This piece joins a wheel's hinge to the end of a trolley's cross beam. If it shifts after a bump, the cant reading shifts too. x runs outward from the beam's end face, z up from the beam's centre line.

- Beam: 40 x 40 mm, with four M5 threads in its end, on a 20 mm square.
- Two hinge plates, their inner faces 90.2 mm apart, stand on either side. Each has M5 holes at x −16 and −4 and 4 mm dowel holes at x −25 and +5, all at z −9. Their tails span z −20 to +2.5.
- Hinge axis: x 55, z −5.5. The wheel carrier sweeps a radius of 43 mm about it.
- Nothing may stand above the beam's top.
- Load: 715 N upward on the hinge axis.
- 80 a year, used in rain.

The shape follows from the beam and the plates: a fork milled from 6061 plate, then tumbled and painted. Its 10 mm end wall lies on the beam's end and its two arms reach 30 mm back along the sides. The wall's outer face is 45 mm from the hinge axis, so the carrier passes with 2 mm to spare. For the same reason the four M5 screws are countersunk.

The arms are 25 mm thick, which fills the space between beam and plates, and 22.5 mm high like the plates' tails. The mouth has 0.1 mm of play on each side of the beam. Its inside corners are drilled out at 6.5 mm, because a cutter would leave a radius where the beam's edge must sit.

Dowels take the hinge's moment, so the screws only clamp. Each plate carries 358 N at 65 mm from the dowels' middle. With the dowels 30 mm apart, the worse one takes about 955 N, or 76 MPa in shear.

CAD program (build123d, mm):

```python
"""Saddle. Forks over the beam's end and carries the two cheeks; dowels take their moment, so that no bump shifts the zero of cant."""

from collections import namedtuple
from build123d import *

X, Y, Z = Vector(1, 0, 0), Vector(0, 1, 0), Vector(0, 0, 1)
SIDES = (-1, 1)
PITCH = {3: 0.5, 4: 0.7, 5: 0.8, 6: 1, 8: 1.25, 12: 1, 16: 1}  # M12 and M16 are fine threads
CLEAR = {3: 3.4, 4: 4.5, 5: 5.5}
PIN_PRESS = 0.03
RAIL_HEIGHT = 149
SLEEPER = (2040, 260, 105)
BASE_PLATE = (390, 155, 16)
RAIL_TOP = SLEEPER[2] + BASE_PLATE[2] + RAIL_HEIGHT
GRID, BEAM = 20, 40
AXLE_Z = RAIL_TOP + 44.5
DECK = RAIL_TOP + 30  # the beam's underside
BEAM_Z = DECK + BEAM / 2
BEAM_END = 542
FOLD_X = 597
CARRIER_WIDTH = 88
CHEEK = 8
CHEEK_TAIL = -85
BUSH_FLANGE = 1
FOLD_PLAY = 0.1
CHEEK_BOTTOM, CHEEK_STEP = DECK - AXLE_Z, 8
CHEEK_SCREWS, CHEEK_DOWELS = ([(x, -3.5) for x in row] for row in ((-71, -59), (-80, -50)))
CHEEK_Y = CARRIER_WIDTH / 2 + FOLD_PLAY + BUSH_FLANGE
SADDLE_X, SADDLE_WALL = BEAM_END - FOLD_X, 10


def outline(corners):
    """A flat face through (x, y) corners; a third number rounds that corner."""
    with BuildSketch() as sketch:
        with BuildLine():
            Polyline(*[corner[:2] for corner in corners], close=True)
        make_face()
        for x, y, radius in (corner for corner in corners if len(corner) == 3):
            fillet(sketch.vertices().sort_by_distance((x, y, 0))[0], radius)
    return sketch.sketch.face()


def chamfered(corners):
    """The (radius, z) corners of a turned piece; a third number chamfers that corner."""
    points = []
    for before, corner, after in zip([corners[-1], *corners], corners, [*corners[1:], corners[0]]):
        here = Vector(corner[:2])
        if len(corner) == 2:
            points.append(here)
        else:
            points += [here + (Vector(other[:2]) - here).normalized() * corner[2] for other in (before, after)]
    return [(point.X, point.Y) for point in points]


def half_section(corners):
    return Plane.XZ * outline(chamfered(corners))


Bore = namedtuple("Bore", "kind at along d depth blind sink")


def bores(kind, d, depth, along, points, blind=False, sink=0):
    """Holes that are drilled, reamed or tapped from each point; sink is a countersink's diameter."""
    return [Bore(kind, Vector(point), along, d, depth, blind, sink) for point in points]


def pilot(bore):
    """Diameter and depth of the drill that opens a hole."""
    if bore.kind == "tap":
        return round(bore.d - PITCH[bore.d] + 0.01, 1), bore.depth + bore.blind * 1.6 * PITCH[bore.d]
    if bore.kind == "ream":
        return round(20 * (bore.d - 0.1)) / 20, bore.depth + bore.blind * 0.6
    return bore.d, bore.depth


def drilled(holes):
    """The room that these holes take."""
    rooms = []
    for bore in holes:
        radius, (core, reach) = bore.d / 2, pilot(bore)
        wall = [(bore.sink / 2, 0), (radius, bore.sink / 2 - radius)] if bore.sink else [(radius, 0)]
        step = [(core / 2, bore.depth), (core / 2, reach)] if reach > bore.depth else []
        with BuildPart() as room:
            revolve(half_section([(0, 0), *wall, (radius, bore.depth), *step, (0, reach + bore.blind * 0.3 * core)]), Axis.Z)
        rooms.append(Plane(bore.at, z_dir=bore.along) * room.part.solid())
    return rooms


def profile_cores(width, height):
    return [(y, z) for y in range((GRID - width) // 2, width // 2, GRID) for z in range((GRID - height) // 2, height // 2, GRID)]


SADDLE_RISE, SADDLE_MOUTH, SADDLE_HEIGHT = BEAM_Z - AXLE_Z, BEAM / 2 + 0.1, CHEEK_STEP - CHEEK_BOTTOM
SADDLE_RELIEFS = bores("drill", 6.5, BEAM, -Z, [(-2.2, side * (SADDLE_MOUTH - 2.2), BEAM / 2) for side in SIDES])
SADDLE_HOLES = bores("drill", CLEAR[5], SADDLE_WALL, -X, [(SADDLE_WALL, y, z) for y, z in profile_cores(BEAM, BEAM)], sink=11.2) + [
    bore for side in SIDES for bore in bores("tap", 5, 10, Y * -side, [(x - SADDLE_X, side * CHEEK_Y, z - SADDLE_RISE) for x, z in CHEEK_SCREWS], blind=True)]
SADDLE_DOWELS = [bore for side in SIDES for bore in
                 bores("ream", 4 - PIN_PRESS, CHEEK, Y * -side, [(x - SADDLE_X, side * CHEEK_Y, z - SADDLE_RISE) for x, z in CHEEK_DOWELS], blind=True)]


def saddle_plan():
    tail = CHEEK_TAIL - SADDLE_X
    half = [(SADDLE_WALL, CHEEK_Y), (tail, CHEEK_Y), (tail, SADDLE_MOUTH + 1), (tail + 1, SADDLE_MOUTH), (0, SADDLE_MOUTH)]
    return outline(half + [(x, -y) for x, y in half[::-1]])


with BuildPart() as saddle:
    extrude(Plane.XY.offset(-BEAM / 2) * saddle_plan(), SADDLE_HEIGHT, dir=Z)
    Box(SADDLE_WALL, BEAM, BEAM, align=(Align.MIN, Align.CENTER, Align.CENTER))
    add(drilled(SADDLE_RELIEFS + SADDLE_HOLES + SADDLE_DOWELS), mode=Mode.SUBTRACT)

result = saddle.part
```
